In the column of a large robot, a motor beside the axis drives a hollow reducer in the middle. This gear links them.

Heights are from the end face of the reducer's input sleeve, upward.

- Input sleeve: 132 mm outside, 86 mm bore, eight M8 threads on a 114 mm circle.
- Pinion: 35 teeth, module 3, 20°, straight, at 196.5 mm centres, with teeth from −5 to +34 mm.
- A 61819 bearing (95 × 120 × 13) sits in the housing above, from 40 to 53 mm, and must steady the gear. The housing's roof is at 40 mm.
- A fixed cable tube of 80 mm outside diameter passes through the middle.
- Motor torque: 48 N m rated, 125 N m peak, up to 3500 rpm, reversing.
- Total play between the teeth: 0.15 mm.
- It runs in grease. 200 a year.

Centre distance and pinion settle the teeth: 2 × 196.5 / 3 − 35 = 96, a ratio of 2.74. At peak the pinion pushes with 125 / 0.0525 = 2380 N. Over a 35 mm face that is about 52 N/mm² at the tooth root, so reversing and wear matter more than strength. Hence 42CrMo4, hobbed and then hardened.

A 3 mm deep recess of 132.04 mm centres the gear on the sleeve's rim. Eight M8 screws clamp a 15 mm web, their heads sunk below the gear's face so that they clear the roof. The rim ends at 32 mm, 8 mm under it.

Above the rim a 95 mm hub rises to 52 mm into the bearing. The 86 mm bore leaves 3 mm round the cable tube. Hub and recess are ground last, because hardening distorts them and they decide how true the gear runs.

The part in build123d (millimetres):

```python
"""J1 centre gear."""

import math
from collections import namedtuple
from build123d import *

Screws = namedtuple("Screws", "size length spots")
Bearing = namedtuple("Bearing", "bore od width")
Motor = namedtuple("Motor", "square body length flange spigot shaft shaft_length key cap screws")
Reducer = namedtuple("Reducer", "od pilot width flange carrier spigot input crank bore case_screws out_screws")
Gears = namedtuple("Gears", "module wheel pinion width")
Pivot = namedtuple("Pivot", "bearing shoulder seal floor face cap thick screws")


def polar(r, angle):
    return (r * math.cos(math.radians(angle)), r * math.sin(math.radians(angle)))


def ring(count, pcd, start=0):
    return [polar(pcd / 2, start + 360 * k / count) for k in range(count)]


def posts(count, pcd, pitch):
    """Three groups of screws, one through each post of a reducer's carrier."""
    return [polar(pcd / 2, post + pitch * (k - (count - 1) / 2)) for post in (60, 180, 300) for k in range(count)]


def grid(xs, ys):
    return [(x, y) for x in xs for y in ys]


HAND = 335  # wrist centre to the flange's face
STOCK = 4  # on cast faces that are machined
LEAD = 1
SLIP, PIN_PLAY, SPIGOT_PLAY = 0.04, 0.1, 0.15  # come off a shaft in a reamed or ground bore, a pin in a milled one, and a spigot over 150
TIGHT = 0.02
RING_PLAY = 0.02  # of a bearing ring that slides into place and is set by its shim: cones on g6 pins, the trunnion's outer ring in H7
SHIM = 1  # DIN 988 rings, chosen at assembly to set each bearing
PITCH = {3: 0.5, 4: 0.7, 6: 1, 8: 1.25, 10: 1.5, 12: 1.75, 16: 2, 20: 2.5}
CLEARANCE = {3: 3.4, 4: 4.5, 6: 6.6, 8: 9, 10: 11, 12: 13.5, 16: 17.5, 20: 22}
HEAD = {3: 5.5, 4: 7, 6: 10, 8: 13, 10: 16, 12: 18, 16: 24, 20: 30}
DOWEL = 10
PLUG = 10
PLUG_PITCH = 1
SET_SCREW, SET_SCREW_Z = 6, -16  # ISO 4026 M6 x 6, opposite each key; from the motor's flange
MAIN_MOTOR = Motor(176, 168, 320, 20, 114.3, 35, 70, 10, 112, Screws(12, 35, ring(4, 200, 45)))
WRIST_MOTOR = Motor(130, 124, 220, 14, 110, 24, 55, 8, 84, Screws(8, 25, ring(4, 145, 45)))
SPIGOT = 5  # height of every motor's and reducer's spigot
J1_REDUCER = Reducer(490, 420, 150, (80, 125), 360, 200, 132, 116, 86, Screws(12, 120, ring(24, 456, 10)), Screws(16, 160, posts(5, 280, 12)))
J4_REDUCER = Reducer(400, 340, 125, (45, 76), 290, 160, 100, 86, 66, Screws(12, 55, ring(20, 372)), Screws(16, 130, posts(4, 220, 15)))
J5_REDUCER = Reducer(250, 212, 88, (62, 80), 176, 80, 40, 45, 0, Screws(10, 55, ring(16, 231)), Screws(12, 90, posts(3, 136, 20)))
J6_REDUCER = Reducer(240, 190, 95, (8, 66), 156, 70, 38, 46, 0, Screws(10, 65, ring(16, 215)), Screws(12, 25, ring(8, 96, 22.5)))
J1_GEARS, J4_GEARS = Gears(3, 96, 35, 35), Gears(2.5, 68, 20, 28)
J1_GEAR_SCREWS, J4_GEAR_SCREWS = Screws(8, 30, ring(8, 114)), Screws(6, 25, ring(8, 88))
GEAR_WEB = 15
BACKLASH = 0.15
KEYWAY = 3.3
J1_SUN_TOP, J4_SUN_TOP = 158, 207  # from the reducer's output face
J1_SEAL, J4_SEAL = Bearing(80, 100, 10), Bearing(60, 80, 8)
J1_GEAR_BEARING, J4_GEAR_BEARING = Bearing(95, 120, 13), Bearing(75, 95, 10)  # 61819, 61815
SLEEVE_WALL, SLEEVE_STEP, SLEEVE_SEAT, SLEEVE_TIGHT = 4, 2, 34, 0.08
DECK_Z = 200
FLOOR_Z, GEAR_ROOM_Z = 430, 398
EYE_Y = (52, 78, 154, 186)
EYE_PIN, EYE_HEAD = 40, (82, 6)
EYE_SCREWS = Screws(6, 16, ring(4, 66, 45))
FOOT_PIN = 40
FOOT_HEAD = (52, 6)
FOOT_LUG_Y = (62, 86)
CIRCLIP = {40: (37.5, 1.75)}  # DIN 471: groove, thickness
LUG_Y = (50, 95)
ROD_PIVOT = Pivot(Bearing(60, 110, 23.75), 80, 10, 10, LUG_Y[1], 168, 14, Screws(8, 20, ring(10, 144)))  # 30212
ELBOW_PIVOT = Pivot(Bearing(90, 160, 32.5), 120, 12, 125, 238, 190, 12, Screws(10, 30, ring(12, 168)))  # 30218
ELBOW_CAP_CROWN = (146, 10)
J4_X = -329  # the reducer's output face
HOUSING_X = (-253, -88)
GEAR_COVER_THICK = 18
J5_Y = -88
J5_PORTS, J5_LID_Y, J5_SEAL, INPUT_BEARING = grid([0], (-88, 88)), (-186, -194), Bearing(40, 52, 7), Bearing(35, 55, 10)  # 61907
TRUNNION_BEARING, TRUNNION_Y, TRUNNION_BORE, TRUNNION_SPIGOT, TRUNNION_HEAD = Bearing(80, 125, 22), 138, 40, (52, 10), (90, 6)  # 6016
TRUNNION_SCREWS, TRUNNION_SINK = Screws(6, 55, ring(6, 67)), 4  # sunk, as the cables pass over them
BARREL_Y = 120
J6_X, J6_PLATE_THICK, J6_PLATE_SCREWS = -305, 20, Screws(6, 25, ring(4, 166))
TOOL_FLANGE, TOOL_PILOT, TOOL_DOWEL, TOOL_HOLES = 254, (125, 8), 12, ring(12, 200)  # ISO 9409-1-200-11-M12: the dowel takes the first place
Seat = namedtuple("Seat", "plane d high inner fit", defaults=(0, False))  # a round recess or face; the plane is its floor
Boss = namedtuple("Boss", "plane d high outer")  # a round spigot; the plane is its shoulder
Flat = namedtuple("Flat", "plane long wide")  # a faced rectangle
Holes = namedtuple("Holes", "plane spots d depth kind pitch edge", defaults=(0, 0))  # drill, tap, ream, or sink (a flat counterbore); edge: the mouth is countersunk so much
WAYS = {"+X": (1, 0, 0), "-X": (-1, 0, 0), "+Y": (0, 1, 0), "-Y": (0, -1, 0), "+Z": (0, 0, 1), "-Z": (0, 0, -1)}
CUT = Mode.SUBTRACT


def facing(way, x=0, y=0, z=0):
    return Plane((x, y, z), x_dir=(0, 0, 1) if way[1] == "X" else (1, 0, 0), z_dir=WAYS[way])


def point(axis, u, v, along):
    return {"X": Vector(along, u, v), "Y": Vector(u, along, v), "Z": Vector(u, v, along)}[axis]


def corners_of(corners):
    """For each corner (u, v) or (u, v, radius): the corner itself, or the start, middle and end of its arc."""
    out = []
    for before, here, after in zip([corners[-1], *corners], corners, [*corners[1:], corners[0]]):
        p = Vector(*here[:2])
        if len(here) < 3:
            out.append([p])
            continue
        a, b = (Vector(*before[:2]) - p).normalized(), (Vector(*after[:2]) - p).normalized()
        half = math.radians(a.get_angle(b)) / 2
        run = here[2] / math.tan(half)
        out.append([p + a * run, p + (a + b).normalized() * (here[2] / math.sin(half) - here[2]), p + b * run])
    return out


def outline(corners, place):
    """A face through rounded corners; place(u, v) gives each point in space."""
    runs = [[place(p.X, p.Y) for p in run] for run in corners_of(corners)]
    edges = []
    for run, following in zip(runs, [*runs[1:], runs[0]]):
        edges += [Edge.make_three_point_arc(*run)] if len(run) == 3 else []
        edges += [Edge.make_line(run[-1], following[0])] if (run[-1] - following[0]).length > 1e-6 else []
    return Face(Wire(edges))


def sketch(axis, shape, along):
    """shape, across the axis: a list of corners, or a function of place."""
    def place(u, v):
        return point(axis, u, v, along)
    return shape(place) if callable(shape) else outline(shape, place)


def rectangle(u0, u1, v0, v1, r=0):
    return [(u, v, r) if r else (u, v) for u, v in ((u0, v0), (u1, v0), (u1, v1), (u0, v1))]


def prism(axis, shape, start, end, edge=0, ends=(0, -1), mode=Mode.ADD):
    """Extrudes shape from start to end, and rounds the edges of those ends."""
    with BuildPart() as feature:
        extrude(sketch(axis, shape, start), amount=abs(end - start), dir=point(axis, 0, 0, end - start).normalized())
        if edge:
            faces = feature.faces().sort_by(Axis((0, 0, 0), point(axis, 0, 0, end - start)))
            fillet([e for k in ends for e in faces[k].edges()], edge)
    add(feature.part, mode=mode)


def turned(axis, profile, at=(0, 0), mode=Mode.ADD):
    """Revolves corners (radius, along) about the axis through at."""
    revolve(outline(profile, lambda r, along: point(axis, at[0] + r, at[1], along)), Axis(point(axis, *at, 0), point(axis, 0, 0, 1)), mode=mode)


def tapped(plane, spots, size, depth, fine=0):
    return Holes(plane, spots, size, depth, "tap", fine or PITCH[size])


def cleared(plane, screws, depth):
    return Holes(plane, screws.spots, CLEARANCE[screws.size], depth, "drill")


def sunk(plane, screws, depth=None):
    return Holes(plane, screws.spots, HEAD[screws.size] + 2, depth or screws.size + 1, "sink")


def set_screw_hole(outside, bore, z):
    return tapped(facing("-X", -outside / 2, 0, z), [(0, 0)], SET_SCREW, (outside - bore) / 2 + 1)


def spin(profile):
    return Solid.revolve(outline(profile, lambda r, z: Vector(r, 0, z)), 360, Axis.Z)


def removed(feature):
    """The solids that a machined feature takes away."""
    if isinstance(feature, Flat):
        return [feature.plane * Solid.make_box(feature.long, feature.wide, STOCK + 1, Plane((-feature.long / 2, -feature.wide / 2, 0)))]
    r = feature.d / 2
    if isinstance(feature, Boss):
        return [feature.plane * spin([(r, 0), (feature.outer / 2, 0), (feature.outer / 2, feature.high), (r - LEAD, feature.high), (r, feature.high - LEAD)])]
    if isinstance(feature, Seat):
        mouth = [(r, feature.high - LEAD), (r + LEAD, feature.high)] if feature.fit else [(r, feature.high)]
        return [feature.plane * spin([(0, 0), (r, 0), *mouth, (0, feature.high)])]
    floor = [(0, -feature.depth), (r, -feature.depth)]
    if feature.kind == "tap":  # the tap drill runs on for three pitches
        core, deeper = r - feature.pitch / 2, feature.depth + 3 * feature.pitch
        floor = [(0, -deeper - 0.6 * core), (core, -deeper), (core, -feature.depth), floor[1]]
    mouth = [(r, -feature.edge), (r + feature.edge, 0)] if feature.edge else [(r, 0)]
    hole = spin([*floor, *mouth, (0, 0)])
    return [hole.moved(feature.plane.location * Pos(u, v)) for u, v in feature.spots]


def machined(blank, features):
    with BuildPart() as piece:
        add(blank)
        for kind in (None, "sink", "drill", "ream", "tap"):  # faces and seats first
            if cuts := [solid for feature in features if getattr(feature, "kind", None) == kind for solid in removed(feature)]:
                add(cuts, mode=CUT)
    return piece.part


def steps(*rows):
    """A turned profile's corners from rows (diameter, from, to)."""
    return [corner for d, start, end in rows for corner in ((d / 2, start), (d / 2, end))]


def broken(profile, *corners, size=LEAD):
    """The profile with those corners chamfered."""
    out = []
    for k, p in enumerate(profile):
        near = [Vector(*profile[(k + step) % len(profile)]) - Vector(*p) for step in (-1, 1)]
        out += [(p[0] + size * v.X / v.length, p[1] + size * v.Y / v.length) for v in near] if k in corners else [p]
    return out


def revolved(profile):
    with BuildPart() as piece:
        turned("Z", profile)
    return piece.part


Turned = namedtuple("Turned", "outside inside holes")  # both profiles run up the axis, as (radius, z)


def lathe_part(part):
    inside = part.inside or [(0, part.outside[0][1]), (0, part.outside[-1][1])]
    return machined(revolved([*part.outside, *inside[::-1]]), part.holes)


def pivot_pin(pivot, crown=None):
    """z = 0 under its flange. The shoulder bears on the inner ring, through a shim, and carries the seal."""
    shoulder, tip = pivot.floor + pivot.bearing.width + SHIM - pivot.face, pivot.floor - pivot.face
    rows = [(pivot.bearing.bore - RING_PLAY, tip, shoulder), (pivot.shoulder - PIN_PLAY, shoulder, 0), (pivot.cap, 0, pivot.thick)]
    top = facing("+Z", z=pivot.thick)
    if crown:
        return Turned(broken(steps(*rows, (crown[0], pivot.thick, pivot.thick + crown[1])) + [(0, pivot.thick + crown[1])], 2, 5, 7)[:-1], [], [cleared(top, pivot.screws, pivot.thick + 1)])
    return Turned(broken(steps(*rows) + [(0, pivot.thick)], 2, 5)[:-1], [], [sunk(top, pivot.screws, pivot.screws.size), cleared(top, pivot.screws, pivot.thick + 1)])


def nosed(part):
    """The same, with a lead-in at its lower end."""
    (r, z), *rest = part.outside
    return part._replace(outside=[(r - LEAD, z), (r, z + LEAD), *rest])


def clevis_pin(d, head, grip):
    groove, wide = CIRCLIP[d]
    return nosed(Turned([*steps((d - SLIP, -grip - wide - 5, -grip - wide - 0.1), (groove, -grip - wide - 0.1, -grip), (d - SLIP, -grip, 0), (head[0], 0, head[1] - LEAD)), (head[0] / 2 - LEAD, head[1])], [], []))


def sleeve(seal, top):
    """z = 0 at the reducer's output face."""
    shoulder = -SPIGOT - 1
    outside = [*steps((seal.bore - SLEEVE_STEP + SLEEVE_TIGHT, shoulder - SLEEVE_SEAT, shoulder), (seal.bore, shoulder, top - LEAD)), (seal.bore / 2 - LEAD, top)]
    return nosed(Turned(outside, steps((seal.bore - 2 * SLEEVE_WALL, shoulder - SLEEVE_SEAT, top)), []))


def tip_circle(gears, teeth):
    return gears.module * (teeth + 2)


def centre_gear(gears, reducer, screws, bearing, hub_top):
    """z = 0 on the end of the reducer's input sleeve, whose rim it is centred on."""
    rim, top, hub = tip_circle(gears, gears.wheel) / 2, gears.width - 3, (bearing.bore + TIGHT) / 2
    outside = [(rim, -3), (rim, top), (hub, top), (hub, hub_top - LEAD), (hub - LEAD, hub_top)]
    face = facing("+Z", z=top)
    return Turned(outside, steps((reducer.input + SLIP, -3, 0), (reducer.bore, 0, hub_top)), [sunk(face, screws, top - GEAR_WEB), cleared(face, screws, top + 4)])


def pinion(gears, motor, low, high):
    """z = 0 at the motor's flange."""
    hub = min(round(gears.module * (gears.pinion - 2.5)) - 2, motor.shaft + 21)
    return Turned(steps((tip_circle(gears, gears.pinion), low, high), (hub, high, -SPIGOT - 1)), steps((motor.shaft, low, -SPIGOT - 1)), [set_screw_hole(hub, motor.shaft, SET_SCREW_Z)])


J5_LID_RIM, J5_LID_HUB = (J5_Y - J5_REDUCER.flange[1] - y for y in J5_LID_Y)
J5_LID_RECESS = J5_REDUCER.width - J5_REDUCER.flange[1] + 1
TRUNNION_TOP = TRUNNION_Y + TRUNNION_BEARING.width + SHIM - BARREL_Y
TRUNNION_END = facing("+Z", z=TRUNNION_TOP + TRUNNION_HEAD[1])
FOOT_GRIP = 2 * FOOT_LUG_Y[1] + 0.2
TOOL_THICK = HAND + J6_X
TOOL_FACE, TOOL_FLOOR = facing("+Z", z=TOOL_THICK), facing("+Z", z=TOOL_THICK - TOOL_PILOT[1])
TURNED = {
    "elbow pin": nosed(pivot_pin(ELBOW_PIVOT, ELBOW_CAP_CROWN)),
    "rod pin": nosed(pivot_pin(ROD_PIVOT)),
    "eye pin": nosed(Turned([*steps((EYE_PIN - SLIP, EYE_Y[0] - EYE_Y[3], 0), (EYE_HEAD[0], 0, EYE_HEAD[1] - LEAD)), (EYE_HEAD[0] / 2 - LEAD, EYE_HEAD[1])], [], [cleared(facing("+Z", z=EYE_HEAD[1]), EYE_SCREWS, EYE_HEAD[1] + 1)])),
    "foot pin": clevis_pin(FOOT_PIN, FOOT_HEAD, FOOT_GRIP),
    "J1 sleeve": sleeve(J1_SEAL, FLOOR_Z - DECK_Z + 6),
    "J4 sleeve": sleeve(J4_SEAL, HOUSING_X[1] + GEAR_COVER_THICK - J4_X + 5),
    "J1 centre gear": centre_gear(J1_GEARS, J1_REDUCER, J1_GEAR_SCREWS, J1_GEAR_BEARING, GEAR_ROOM_Z + J1_GEAR_BEARING.width - DECK_Z - J1_SUN_TOP - 1),
    "J4 centre gear": centre_gear(J4_GEARS, J4_REDUCER, J4_GEAR_SCREWS, J4_GEAR_BEARING, HOUSING_X[1] + J4_GEAR_BEARING.width - 2 - J4_X - J4_SUN_TOP),
    "J1 pinion": pinion(J1_GEARS, MAIN_MOTOR, -77, -38),
    "J4 pinion": pinion(J4_GEARS, WRIST_MOTOR, -57, -26),
    "J5 lid": Turned(steps((J5_REDUCER.od, 0, J5_LID_RIM), (INPUT_BEARING.od + 18, J5_LID_RIM, J5_LID_HUB)),
                     [(J5_REDUCER.pilot / 2 + LEAD, 0), *steps((J5_REDUCER.pilot, LEAD, J5_LID_RECESS), (J5_SEAL.od, J5_LID_RECESS, J5_LID_HUB - INPUT_BEARING.width), (INPUT_BEARING.od - TIGHT, J5_LID_HUB - INPUT_BEARING.width, J5_LID_HUB - LEAD)), (INPUT_BEARING.od / 2 + LEAD, J5_LID_HUB)],
                     [cleared(facing("+Z", z=J5_LID_RIM), J5_REDUCER.case_screws, J5_LID_RIM + 1), tapped(facing("+Z", z=J5_LID_RIM), J5_PORTS, PLUG, J5_LID_RIM - J5_LID_RECESS + 1, PLUG_PITCH)]),
    "J6 motor plate": nosed(Turned([*steps((J6_REDUCER.pilot - SPIGOT_PLAY, 0, J6_PLATE_THICK - LEAD)), ((J6_REDUCER.pilot - SPIGOT_PLAY) / 2 - LEAD, J6_PLATE_THICK)],
                                   [*steps((50, 0, J6_PLATE_THICK - SPIGOT - 1), (WRIST_MOTOR.spigot, J6_PLATE_THICK - SPIGOT - 1, J6_PLATE_THICK - LEAD)), (WRIST_MOTOR.spigot / 2 + LEAD, J6_PLATE_THICK)],
                                   [sunk(facing("-Z"), J6_PLATE_SCREWS), cleared(facing("-Z"), J6_PLATE_SCREWS, J6_PLATE_THICK + 1), tapped(facing("-Z"), WRIST_MOTOR.screws.spots, 8, J6_PLATE_THICK + 1)])),
    "trunnion": nosed(Turned(broken(steps((TRUNNION_SPIGOT[0] - PIN_PLAY, -TRUNNION_SPIGOT[1], 0), (TRUNNION_BEARING.bore + TIGHT, 0, TRUNNION_TOP), (TRUNNION_HEAD[0], TRUNNION_TOP, TRUNNION_TOP + TRUNNION_HEAD[1])), 2),
                             [*steps((TRUNNION_BORE, -TRUNNION_SPIGOT[1], TRUNNION_TOP + TRUNNION_HEAD[1] - 4)), (TRUNNION_BORE / 2 + 4, TRUNNION_TOP + TRUNNION_HEAD[1])],
                             [sunk(TRUNNION_END, TRUNNION_SCREWS, TRUNNION_SINK), cleared(TRUNNION_END, TRUNNION_SCREWS, TRUNNION_END.origin.Z + 1)])),
    "tool flange": nosed(Turned([*steps((TOOL_FLANGE, 0, TOOL_THICK - 3)), (TOOL_FLANGE / 2 - 3, TOOL_THICK)],
                                [(J6_REDUCER.spigot / 2 + LEAD, 0), *steps((J6_REDUCER.spigot, LEAD, SPIGOT + 1), (40, SPIGOT + 1, TOOL_FLOOR.origin.Z), (TOOL_PILOT[0], TOOL_FLOOR.origin.Z, TOOL_THICK - LEAD)), (TOOL_PILOT[0] / 2 + LEAD, TOOL_THICK)],
                                [sunk(TOOL_FLOOR, J6_REDUCER.out_screws), cleared(TOOL_FLOOR, J6_REDUCER.out_screws, TOOL_FLOOR.origin.Z + 1), tapped(TOOL_FACE, TOOL_HOLES[1:], 12, TOOL_THICK + 1),
                                 Holes(TOOL_FACE, TOOL_HOLES[:1], TOOL_DOWEL, 14, "ream"), Holes(TOOL_FLOOR, [(math.hypot(*J6_REDUCER.out_screws.spots[0]), 0)], DOWEL, TOOL_FLOOR.origin.Z + 1, "ream")])),
}


def tooth_gaps(gears, teeth):
    """The gaps of an involute wheel, 20 degrees; a tooth stands on +x."""
    pitch = gears.module * teeth / 2
    base, root, tip = pitch * math.cos(math.radians(20)), pitch - 1.25 * gears.module, pitch + 1.1 * gears.module

    def involute(r):
        angle = math.acos(min(base / r, 1))
        return math.degrees(math.tan(angle) - angle)
    radii = [max(base, root) + (tip - max(base, root)) * k / 4 for k in range(5)]
    flank = [(r, 90 / teeth + math.degrees(BACKLASH / 4 / pitch) - involute(pitch) + involute(r)) for r in radii]
    gaps = []
    for k in range(teeth):
        left, right = ([Vector(*polar(r, 360 * (k + 0.5) / teeth + s * a)) for r, a in flank] for s in (1, -1))
        floor = [p * (root / radii[0]) for p in (left[0], right[0])] if base > root else []
        way = [left[0], *floor, right[0]]
        gaps.append(Face(Wire([Edge.make_spline(left), Edge.make_spline(right), Edge.make_line(left[-1], right[-1]), *(Edge.make_line(a, b) for a, b in zip(way, way[1:]))])))
    return gaps


def keyway(motor, low, high, mode=CUT):
    prism("Z", rectangle(0, motor.shaft / 2 + KEYWAY, -motor.key / 2, motor.key / 2), low, high, mode=mode)


name = "J1 centre gear"
gears = J1_GEARS
teeth = J1_GEARS.wheel
motor = None

(_, low), (_, high) = TURNED[name].outside[:2]
with BuildPart() as wheel:
    add(lathe_part(TURNED[name]))
    add([Solid.extrude(gap.moved(Pos(0, 0, low)), (0, 0, high - low)) for gap in tooth_gaps(gears, teeth)], mode=CUT)
    if motor:
        keyway(motor, low, 0)

result = wheel.part
```
